In a robot's forked pivots, a headed pin enters from one ear and ends before the other. This part carries the pin's free end in that second ear and clamps the bearings. Take the outer face of the last bearing's inner ring (45 mm bore) as zero. The pin's 39.96 mm tip projects 12 mm and has three M8 threads on a 22 mm circle in its end, under a shim, 38 mm across, that is peeled at assembly to between 0.4 and 2 mm to set the preload, and is drawn at 1 mm. A 55 mm lip seal runs from 2 to 10 mm. The ear, bored 55 mm, reaches from 14 to 41 mm. The ear takes up to 19 kN across the axis while the joint swings through 120°. Yearly need: 600 pieces.

The cap is a plug that does three jobs on one diameter. At 54.96 mm it slides into the ear, gives the seal its running surface, and presses on the inner ring with its end. A 40 mm bore, 13 mm deep, takes the pin's tip and the shim.

The shim must stop the cap, and not the ear. So the 84 mm flange begins at 42 mm and stays clear of the ear's face by the shim's thickness: 1 mm as drawn, and 0.4 mm with the thinnest shim. Three M8 screws pull the cap onto the pin; their heads sink into 15 mm counterbores, 9 mm deep.

The weakest place is the 7.5 mm wall round the tip. There 19 kN on 1,116 mm² gives 17 MPa of mean shear, which is low for 42CrMo4. The cap is turned from both ends, with seal surface and bore in one clamping so that they stay true to each other, then drilled and blackened.

CAD program (build123d, mm):

```python
"""Pivot cap."""

import math
from collections import namedtuple
from build123d import *

Cut = namedtuple("Cut", "kind way level spots d depth core keep pitch turn", defaults=(6, 0, 0, 0, Location()))
Bearing = namedtuple("Bearing", "name bore od width cup collar seal grams")


def polar(radius, angle, centre=(0, 0)):
    return (centre[0] + radius * math.cos(math.radians(angle)), centre[1] + radius * math.sin(math.radians(angle)))


def ring(circle, count, start=0, centre=(0, 0)):
    return [polar(circle / 2, start + 360 * k / count, centre) for k in range(count)]


def corners(a, b, centre=(0, 0)):
    return [(centre[0] + i * a, centre[1] + j * b) for i, j in ((1, 1), (-1, 1), (-1, -1), (1, -1))]


def oblong(length, width, radius, centre=(0, 0)):
    return [(*corner, radius) for corner in corners(length / 2, width / 2, centre)]


WAYS = {"+X": (1, 0, 0), "-X": (-1, 0, 0), "+Y": (0, 1, 0), "-Y": (0, -1, 0), "+Z": (0, 0, 1), "-Z": (0, 0, -1)}
PITCH = {3: 0.5, 4: 0.7, 5: 0.8, 6: 1, 8: 1.25, 10: 1.5, 12: 1.75, 16: 2, 20: 2.5}
DRAFT = 1.5
LEAD_IN = 0.8
SLIP = 0.04  # off every spigot and sliding pin
SHIM = 1
LINK_BEARING = Bearing("32009", 45, 75, 20, 15.5, 55, 8, 340)
LINK_EYE, LINK_FORK = 35, 66
SEAL_ROOM = 10  # from an eye's face to the back of its bearing
Turned = namedtuple("Turned", "outside inside cuts", defaults=((), ()))


def steps(z, *runs):
    """From z upward; each run is (diameter, the z where it ends)."""
    points = []
    for d, end in runs:
        points += [(d, z), (d, end)]
        z = end
    return points


CAP_T, CAP_D, PIN_TIP, PIN_TIP_L, CAP_CIRCLE = 6, 84, 40, 12, 22
CAP_L = SEAL_ROOM + LINK_FORK - LINK_EYE + CAP_T
PIVOT_CAP = Turned(steps(0, (LINK_BEARING.collar - SLIP, CAP_L - CAP_T + 1), (CAP_D, CAP_L)), steps(0, (PIN_TIP, PIN_TIP_L + SHIM), (0, CAP_L)),
                   [Cut("bore", "+Z", CAP_L, ring(CAP_CIRCLE, 3), 15, 9), Cut("hole", "+Z", CAP_L - 9, ring(CAP_CIRCLE, 3), 9, CAP_L - 9 - PIN_TIP_L)])


def point(way, level, spot):
    """The place of a spot on the face at `level` that looks along `way`."""
    place = list(spot)
    place.insert("XYZ".index(way[1]), level)
    return tuple(place)


def facing(way, level, spot=(0, 0)):
    """A frame on that face, with its z looking out."""
    return Plane(point(way, level, spot), x_dir=(0, 1, 0) if way[1] == "X" else (1, 0, 0), z_dir=WAYS[way]).location


def rounded(points):
    """A polygon; a third number rounds that corner."""
    with BuildSketch(mode=Mode.PRIVATE) as sketch:
        with BuildLine():
            Polyline(*[p[:2] for p in points], close=True)
        make_face()
        for x, y, radius in (p for p in points if len(p) > 2):
            fillet(sketch.vertices().sort_by_distance((x, y, 0))[0], radius)
    return sketch.sketch.face()


def spun(profile, at=Location()):
    """A solid of revolution from (radius, z) corners."""
    with BuildPart(mode=Mode.PRIVATE) as solid:
        revolve(Plane.XZ * rounded(profile), Axis.Z)
    return at * solid.part.solid()


def drafted(face, length, way, angle=DRAFT):
    """A face drawn out along `way`, narrowing by the draft."""
    solid = Solid.extrude(face, Vector(way) * length)
    walls = [f for f in solid.faces() if abs(f.normal_at().dot(Vector(way))) < 0.5]
    return solid.draft(walls, Plane(face.center(), z_dir=way), angle) if angle else solid


def block(plan, z0, z1, edge=0, angle=DRAFT):
    """A cast body with this plan, drafted from z0 toward z1, where its edge is rounded."""
    with BuildPart(mode=Mode.PRIVATE) as body:
        add(drafted(Pos(0, 0, z0) * rounded(plan), abs(z1 - z0), (0, 0, 1 if z1 > z0 else -1), angle))
        if edge:
            fillet(body.faces().sort_by(Axis.Z)[-1 if z1 > z0 else 0].edges(), edge)
    return body.part.solid()


def tap_drill(cut):
    """Diameter and depth of the hole under a thread."""
    pitch = cut.pitch or PITCH[cut.d]
    return round(cut.d - pitch + 0.01, 1), cut.depth + 3 * pitch


def cutter(cut):
    """What one feature takes away, with its face on z = 0."""
    if isinstance(cut.d, tuple):
        return block(oblong(*cut.d), 0, cut.depth, angle=0)
    r, low = cut.d / 2, -cut.depth
    if cut.kind == "face":
        return spun([(cut.keep / 2, 0), (r, 0), (r, cut.depth), (cut.keep / 2, cut.depth)])
    if cut.kind == "tap":
        core, deep = tap_drill(cut)
        return spun([(0, 0), (r, 0), (r, low), (core / 2, low), (core / 2, -deep), (0, -deep)])
    mouth = {"seat": LEAD_IN, "sunk": (cut.core - cut.d) / 2}.get(cut.kind)
    return spun([(0, 0), *([(r + mouth, 0), (r, -mouth)] if mouth else [(r, 0)]), (r, low), (0, low - 0.3 * cut.d * (cut.kind in ("blind", "sunk")))])


def machine(cuts):
    """Takes the machined features off the part that is being built."""
    for kinds in (("face",), ("bore",), ("seat", "hole", "blind", "sunk", "ream", "dowel"), ("pilot", "tap")):
        tools = [cut.turn * facing(cut.way, cut.level, spot) * tool for cut in cuts if cut.kind in kinds for tool in [cutter(cut)] for spot in cut.spots]
        if tools:
            add(tools, mode=Mode.SUBTRACT)


def lathe_profile(piece):
    """The half section as (radius, z), anticlockwise, with its square outer corners chamfered."""
    inside = piece.inside or [(0, piece.outside[0][1]), (0, piece.outside[-1][1])]
    points = [Vector(d / 2, z) for d, z in [*piece.outside, *reversed(inside)]]
    profile = []
    for before, here, after in zip(points[-1:] + points, points, points[1:] + points[:1]):
        come, go = here - before, after - here
        size = min(LEAD_IN, 0.4 * come.length, 0.4 * go.length)
        square = here.X > 0 and come.normalized().cross(go.normalized()).Z > 0.9
        profile += [here - come.normalized() * size, here + go.normalized() * size] if square else [here]
    return [(p.X, p.Y) for p in profile]


piece = PIVOT_CAP

with BuildPart() as part:
    with BuildSketch(Plane.XZ):
        Polygon(*lathe_profile(piece), align=None)
    revolve(axis=Axis.Z)
    machine(piece.cuts)

result = part.part
```
